This is the fixed friction face of a spring-applied holding brake. Angles and radii are about the shaft's axis.

- A lining ring, 96 to 124 mm in diameter, is pressed against it with 1800 N and puts 30 N m into it.
- It is held on three ground spacers of 12 mm diameter, at 69 mm radius and 90°, 210° and 330°, with an M6 screw through each.
- Three more M6 screws, at 68 mm radius and 30°, 150° and 270°, fix the finished brake to the motor. Their 10 mm heads have to pass this part.
- A turning hub of 68 mm diameter goes through the middle.
- Leads run past outside; the part must stay within 153 mm.
- The brake's air gap is only 0.3 mm, so the face must be flat.
- 3000 a year.

The part needs a flat face and some stiffness, and nothing more. It is laser-cut from mild steel S235, drilled in a jig, and ground on both faces to 7.7 mm. The 8 mm plate must be ordered with no minus tolerance: ordinary plate may be 0.3 mm too thin or more, which leaves nothing to grind.

The outside is 150 mm, so the spacers, which reach out to 75 mm radius, are fully covered. The bore of 76 mm clears the hub by 4 mm and stays well inside the lining.

Three holes of 6.6 mm take the screws. Each screw passes on 30 / 0.069 / 3 = 145 N, which its clamping carries by friction.

For the mounting screws there are open scallops 12 mm wide, in which the 10 mm heads have 1 mm all round. They reach in to 62 mm radius, exactly the lining's edge, so the friction face stays whole. Being open, they are cut together with the outline.

The part in FreeCAD (millimetres):

```python
"""Brake plate."""

import math
import FreeCAD as App
import Part
from FreeCAD import Vector

CLEAR = {3: 3.4, 4: 4.5, 5: 5.5, 6: 6.6, 8: 9}  # ISO 273 medium
BRAKE_D = 150
BRAKE_PLATE_T = 7.7
BRAKE_PLATE_BORE = 76
BRAKE_BOLT_R, SPACER_ANGLE, BRAKE_MOUNT_ANGLE = 68, 90, 30
SPACER_R = 69
SCALLOP_W = 12


def polar(r, angle):
    return r * math.cos(math.radians(angle)), r * math.sin(math.radians(angle))


def circle_of(r, count, first=0):
    return [polar(r, first + k * 360 / count) for k in range(count)]


SPACERS = circle_of(SPACER_R, 3, SPACER_ANGLE)


def scallop(angle):
    """Scallops let the mounting screws pass."""
    r = SCALLOP_W / 2
    inner = BRAKE_BOLT_R
    outer = BRAKE_BOLT_R + SCALLOP_W
    arc = Part.Arc(Vector(inner, r, 0), Vector(inner - r, 0, 0), Vector(inner, -r, 0)).toShape()
    sides = Part.makePolygon([
        Vector(inner, -r, 0),
        Vector(outer, -r, 0),
        Vector(outer, r, 0),
        Vector(inner, r, 0),
    ])
    profile = Part.Face(Part.Wire([arc] + sides.Edges))
    slot = profile.extrude(Vector(0, 0, BRAKE_PLATE_T))
    return slot.rotated(Vector(0, 0, 0), Vector(0, 0, 1), angle)


plate = Part.makeCylinder(BRAKE_D / 2, BRAKE_PLATE_T)
# Turn the seam of the rim into a scallop, so that it leaves no edge
plate.rotate(Vector(0, 0, 0), Vector(0, 0, 1), BRAKE_MOUNT_ANGLE)

cutters = [Part.makeCylinder(BRAKE_PLATE_BORE / 2, BRAKE_PLATE_T)]
cutters += [scallop(BRAKE_MOUNT_ANGLE + k * 120) for k in range(3)]
cutters += [Part.makeCylinder(CLEAR[6] / 2, BRAKE_PLATE_T, Vector(x, y, 0)) for x, y in SPACERS]

result = plate.cut(cutters).removeSplitter()
Part.show(result)
```
